- Carries the drive for a robot's wrist-bend axis forward, with another shaft turning inside it.
- Datum: the rear end; distances run forward, in mm.
- Driven at 5 to 17 by a gear wheel, 35 mm spline. Drives a mitre gear at 328 to 340, also 35 mm spline.
- Turns in two bearings, 40 × 68 × 15, at 132 to 147 and 313 to 328. A 40 × 62 × 7 lip seal runs on its outside at 148 to 155.
- From 18 to 113 it passes through a hollow shaft of 42 mm bore that turns separately.
- Holds the inner shaft's bearings, both 28 mm outside: 0 to 7 and 322 to 340. A 26 mm lip seal sits at 8 to 15. Between them the inner shaft is 22 mm thick.
- 110 N m peak, about 1,230 rpm, reversing. At peak the gear wheel pushes it sideways with 1.5 kN, and the inner shaft's rear bearing with as much. In front, the mitre gear pushes with 4 kN and the inner shaft's front bearing with 6.4 kN.
- Oil behind, grease in front.
- 2,000 a year.

Space is tight on both sides: a 42 mm bore outside and a 22 mm shaft inside. A 40 mm tube with a 24 mm bore leaves 1 mm all round to each, and 8 mm of wall.

The outside stays at 40 mm between the gears, so both main bearings slide on from the ends. It steps down to 35 mm for the splines. The rear wheel sits between that step and a circlip, and a second circlip holds the rear bearing.

Twist is worst at the front spline, where the 28 mm bearing seat lies under it. With 1.4 mm flutes the core is 32.2 over 28 mm, and 110 N m gives 39 MPa. Bending adds to it: the mitre gear pushes 12 mm ahead of the shoulder with 4 kN, and the inner shaft's bearing 6 mm ahead with 6.4 kN. In line at worst, they make 86 N m and 62 MPa, or 92 MPa together with the twist. The sharp shoulder can raise that threefold, to about 275 MPa.

The weakest loaded place is the rear bearing's circlip groove, 37.5 over 24 mm, where the tube bends. The wheel pushes 120 mm behind it and the inner shaft's bearing 128 mm: 1.5 kN each, in line at worst, make 372 N m and 86 MPa. The sharp groove can raise that fourfold, to about 345 MPa. The steel stands about 450 MPa in reversed bending, so it holds.

Tempered 42CrMo4 tube is strong enough as bought, so the long, thin part is not hardened all over. Only the outer seal's track is too soft, at about 32 HRC: it is induction-hardened to at least 45 HRC from 148 to 155.

The tube is bought thicker than 40 mm, turned and fluted. Its whole 40 mm outside is ground last, because the rear bearing slides over 115 mm of it and the seal needs a smooth track. The two 28 mm bearing seats inside are ground as well.

The flutes run on 3 mm into the 40 mm part, to 20 and 325. A ball-nosed cutter leaves a round end of 2.6 mm radius, so flutes that stopped at the shoulders would keep the gears up to 2.6 mm off them. The other 0.4 mm allows for the cutter's setting. Past the shoulders the flutes go no deeper, and the metal between them is 40 mm across, so the tube is stronger there than in the splines. In front they end under the main bearing, which keeps 12 mm of its 15 mm seat whole.

CAD program (build123d, mm):

```python
"""Bend tube. Its axis is z, which runs forward; the rear end lies at z = -368."""

import math
from dataclasses import dataclass
from build123d import *

Z = Vector(0, 0, 1)


def polar(radius, angle):
    return radius * math.cos(math.radians(angle)), radius * math.sin(math.radians(angle))


def on(plane, points):
    return [plane.from_local_coords(p) for p in points]


def ring(plane, circle, count, start=None):
    """Points on a bolt circle; they straddle the plane's x unless start is given."""
    return on(plane, [polar(circle / 2, (180 / count if start is None else start) + 360 * k / count) for k in range(count)])


@dataclass
class Turned:
    """A turned piece from z = start: (diameter, up to z) outside and inside, with chamfered ends."""
    start: float
    outside: list
    inside: list = ()
    chamfer: float = 0.5

    @property
    def end(self):
        return self.outside[-1][1]


@dataclass
class Teeth:
    module: float
    count: int
    start: float
    end: float
    shift: float = 0

    @property
    def tip(self):
        return self.module * (self.count + 2 + 2 * self.shift)


@dataclass(frozen=True)
class Cycloid:
    """The two stages inside a main reducer."""
    bearing_d: float
    pins: int
    pin_circle: float
    pin_d: float
    throw: float
    module: float
    sun: int
    planet: int
    shift: float
    cam_d: float
    post_d: float
    post_circle: float

    @property
    def crank_radius(self):
        return self.module * (self.sun + self.planet) / 2

    @property
    def ratio(self):
        return 1 + self.pins * self.planet / self.sun


FOREARM_LENGTH = 1200
BEARINGS = {"6902": (15, 28, 7), "6804": (20, 32, 7), "6008": (40, 68, 15), "6816": (80, 100, 10), "22210": (50, 90, 23),
            "NJ202": (15, 35, 11), "NKIA5902": (15, 28, 18)}
CIRCLIPS = {12: (1, 11.5, 1.1, 1.8), 15: (1, 14.3, 1.1, 2.2), 35: (1.5, 33, 1.6, 3.9), 40: (1.75, 37.5, 1.85, 4.4), 50: (2, 47, 2.15, 5.1),
            80: (2.5, 76.5, 2.65, 7.4)}  # DIN 471: thickness, groove, groove's width, ring's width
LIP_SEALS = {15: (26, 7), 25: (40, 7), 40: (62, 7), 50: (72, 8), 58: (80, 8), 60: (90, 8), 80: (100, 10)}  # DIN 3760
RING_FIT = 0.011  # a shaft in the inner ring of a small bearing
BACKLASH = 0.12
FLUTES = 6
FLUTE_R = 2.6
FLUTE_DEPTH = 1.4
FLUTE_PAST = 0.4  # the cutter's centre goes this far past a shoulder, so that the gear seats
A2_GEARS = Cycloid(300, 56, 284, 8, 1.6, 2, 12, 57, 0.4, 44, 64, 176)
A3_GEARS = Cycloid(246, 56, 232, 6, 1.3, 1.5, 12, 54, 0.4, 36, 52, 144)
MAIN_SPLINE = 20
MAIN_SPLINE_L = 22
SMALL_SPLINE = 15
SMALL_SPLINE_L = 22
TUBE_SPLINE = 35
A1_PINION_TEETH = Teeth(2.5, 17, 18, 40)
A1_PINION = Turned(-MAIN_SPLINE_L, [(MAIN_SPLINE, 0), (26, A1_PINION_TEETH.start), (A1_PINION_TEETH.tip, A1_PINION_TEETH.end)])
A2_PINION_TEETH = Teeth(A2_GEARS.module, A2_GEARS.sun, 10, 28, A2_GEARS.shift)
A2_PINION = Turned(-MAIN_SPLINE_L, [(MAIN_SPLINE, A2_PINION_TEETH.start), (A2_PINION_TEETH.tip, A2_PINION_TEETH.end)])
NOSE_FACE = 751
A3_PINION_TEETH = Teeth(A3_GEARS.module, A3_GEARS.sun, 205, 223, A3_GEARS.shift)
A3_SHAFT = Turned(-MAIN_SPLINE_L, [(MAIN_SPLINE, 176), (25, 190), (15, A3_PINION_TEETH.start), (A3_PINION_TEETH.tip, A3_PINION_TEETH.end)])
DRIVE_END = 745
ROOT_START = NOSE_FACE - FOREARM_LENGTH
ROOT_FLOOR = -388
PINION_ROOM, ROLLER_W = BEARINGS["NJ202"][1:]
ROLLER_SEAT = SMALL_SPLINE + RING_FIT
WHEEL_W, WHEEL_AT = 12, {"A4": -345, "A5": -363, "A6": -382}
WHEEL_TEETH = {axis: Teeth(1.5, 105, z, z + WHEEL_W) for axis, z in WHEEL_AT.items()}
PINION_TEETH = {axis: Teeth(1.5, 19, z - 1, z + WHEEL_W + 0.5) for axis, z in WHEEL_AT.items()}


def grooved(d, z):
    """The steps of a shaft up to a circlip that bears on a face at z, from below."""
    return [(d, z - CIRCLIPS[d][2]), (CIRCLIPS[d][1], z)]


TUBE_START, MITRE_BACK, MITRE_FRONT, BIG_MITRE_BACK, REAR_BEARING = -368, 28, 16, 40, -236
HUB_D, SMALL_BEARING_W = 19, BEARINGS["6902"][2]
INNER_SEAL = TUBE_START + SMALL_BEARING_W + LIP_SEALS[15][1] + 1
INNER_FRONT, INNER_D = -MITRE_BACK - BEARINGS["NKIA5902"][2], 22  # the needles lie next to the mitre gear, and the balls take its thrust
PINION_START = DRIVE_END + 0.5 - SMALL_SPLINE_L - FOREARM_LENGTH
PINIONS = {axis: Turned(PINION_START, [*grooved(15, ROOT_START), (15, ROOT_FLOOR - ROLLER_W), (ROLLER_SEAT, ROOT_FLOOR), (HUB_D, t.start), (t.tip, t.end)])
           for axis, t in PINION_TEETH.items()}
BEND_TUBE = Turned(TUBE_START, [*grooved(TUBE_SPLINE, WHEEL_AT["A5"]), (TUBE_SPLINE, WHEEL_TEETH["A5"].end), *grooved(40, REAR_BEARING), (40, -BIG_MITRE_BACK), (TUBE_SPLINE, -MITRE_BACK)],
                   [(28, TUBE_START + SMALL_BEARING_W), (LIP_SEALS[15][0], INNER_SEAL), (24, INNER_FRONT), (BEARINGS["NKIA5902"][1] - RING_FIT, -MITRE_BACK)], 0.3)
INNER_SHAFT = Turned(-386, [*grooved(15, WHEEL_AT["A6"]), (15, INNER_SEAL + 2), (INNER_D, INNER_FRONT - 2), (18, INNER_FRONT), (ROLLER_SEAT, -MITRE_FRONT)])
GEAR_FLOOR, GEAR_TOP, COVER_FACE = 72, 88, 92
CROSS_SHAFT = Turned(MITRE_FRONT, [(ROLLER_SEAT, MITRE_BACK + ROLLER_W), (18, GEAR_FLOOR - ROLLER_W), (ROLLER_SEAT, GEAR_TOP),
                                   (CIRCLIPS[15][1], GEAR_TOP + CIRCLIPS[15][2]), (ROLLER_SEAT, COVER_FACE)])


def outline(points, at=Plane.XY):
    """A face through points (x, y), or (x, y, radius) at a rounded corner."""
    face = Face(Wire.make_polygon([p[:2] for p in points]))
    for x, y, radius in (p for p in points if len(p) > 2):
        face = face.fillet_2d(radius, [face.vertices().sort_by_distance((x, y, 0))[0]])
    return at * (face if face.normal_at().Z > 0 else -face)


def flank(start, steps, chamfer):
    """Points (radius, z) along stepped diameters, chamfered at both ends."""
    points, z = [], start
    for d, to in steps:
        points, z = [*points, (d / 2, z), (d / 2, to)], to
    (r0, z0), (r1, z1) = points[0], points[-1]
    return [(r0 - chamfer, z0), (r0, z0 + abs(chamfer)), *points[1:-1], (r1, z1 - abs(chamfer)), (r1 - chamfer, z1)]


def half_section(sizes):
    inside = flank(sizes.start, sizes.inside, -sizes.chamfer) if sizes.inside else [(0, sizes.start), (0, sizes.end)]
    return outline(flank(sizes.start, sizes.outside, sizes.chamfer) + inside[::-1], Plane.XZ)


def tooth_angle(module, count, shift, radius):
    """Half the angle that an involute tooth of 20 degrees takes up at that radius."""
    pitch, pressure = module * count / 2, math.radians(20)
    involute = lambda r: math.tan(a := math.acos(min(1, pitch * math.cos(pressure) / r))) - a
    thick = module * (math.pi / 2 + 2 * shift * math.tan(pressure)) - BACKLASH
    return math.degrees(thick / (2 * pitch) + involute(pitch) - involute(radius))


def toothed(teeth):
    """The outline of a spur gear at its first face, with a tooth on +x."""
    tip = teeth.tip / 2 + 0.05
    root = teeth.tip / 2 - 2.25 * teeth.module
    foot = max(root + 0.1, teeth.module * teeth.count / 2 * math.cos(math.radians(20)))
    step, edges = 360 / teeth.count, []
    side = [(r, tooth_angle(teeth.module, teeth.count, teeth.shift, r)) for r in (root, foot, 0.55 * foot + 0.45 * tip, tip)]
    for k in range(teeth.count):
        up, down = ([polar(r, k * step + way * a) for r, a in side] for way in (-1, 1))
        edges += [Edge.make_line(*up[:2]), Edge.make_three_point_arc(*up[1:]), Edge.make_line(up[3], down[3]), Edge.make_three_point_arc(*down[:0:-1]),
                  Edge.make_line(down[1], down[0]), Edge.make_line(down[0], polar(root, (k + 1) * step - side[0][1]))]
    return Plane.XY.offset(teeth.start) * Face(Wire(edges))


def tooth_gaps(teeth):
    """What the hob takes from a blank."""
    rim = Wire.make_circle(teeth.tip / 2 + 1, Plane.XY.offset(teeth.start))
    return Solid.extrude(Face(rim, [toothed(teeth).outer_wire()]), Z * (teeth.end - teeth.start))


def flute_circle(d):
    return d + 2 * (FLUTE_R - FLUTE_DEPTH)


def flutes(d, start, end, play=0):
    return [Solid.make_cylinder(FLUTE_R - play / 2, end - start, Plane(p)) for p in ring(Plane.XY.offset(start), flute_circle(d), FLUTES)]


def run_outs(d, start, end):
    """What a ball-nosed cutter takes past the shoulder at end, where it leaves the flutes."""
    r = FLUTE_R
    half = Face(Wire([Edge.make_three_point_arc((0, -r), polar(r, -45), (r, 0)), Edge.make_line((r, 0), (r, r)),
                      Edge.make_line((r, r), (0, r)), Edge.make_line((0, r), (0, -r))]))
    nose = Solid.revolve(Plane.XZ * (half if half.normal_at().Z > 0 else -half), 360, Axis.Z)
    at = Plane.XY.offset(end + math.copysign(FLUTE_PAST, end - start))
    return [Plane(origin=p, z_dir=Vector(p.X, p.Y, 0)) * nose for p in ring(at, flute_circle(d), FLUTES)]


def splines(sizes):
    """Diameter, from and to of the fluted ends of a shaft; each runs out into the air at its from."""
    main = [(MAIN_SPLINE, -MAIN_SPLINE_L, 0)]
    table = [(A1_PINION, main), (A2_PINION, main), (A3_SHAFT, main),
             *[(pinion, [(SMALL_SPLINE, PINION_START, PINION_START + SMALL_SPLINE_L)]) for pinion in PINIONS.values()],
             (BEND_TUBE, [(TUBE_SPLINE, TUBE_START, WHEEL_TEETH["A5"].end), (TUBE_SPLINE, -MITRE_BACK, -BIG_MITRE_BACK)]),
             (INNER_SHAFT, [(SMALL_SPLINE, INNER_SHAFT.start, TUBE_START), (SMALL_SPLINE, -MITRE_FRONT, -MITRE_BACK)]),
             (CROSS_SHAFT, [(SMALL_SPLINE, MITRE_FRONT, MITRE_BACK), (SMALL_SPLINE, COVER_FACE, GEAR_FLOOR)])]
    return next(ends for shaft, ends in table if shaft is sizes)


sizes = BEND_TUBE
teeth = None

with BuildPart() as shaft:
    revolve(half_section(sizes), Axis.Z)
    for d, *span in splines(sizes):
        add(flutes(d, *sorted(span)), mode=Mode.SUBTRACT)
        add(run_outs(d, *span), mode=Mode.SUBTRACT)
    if teeth:
        add(tooth_gaps(teeth), mode=Mode.SUBTRACT)

result = shaft.part
```
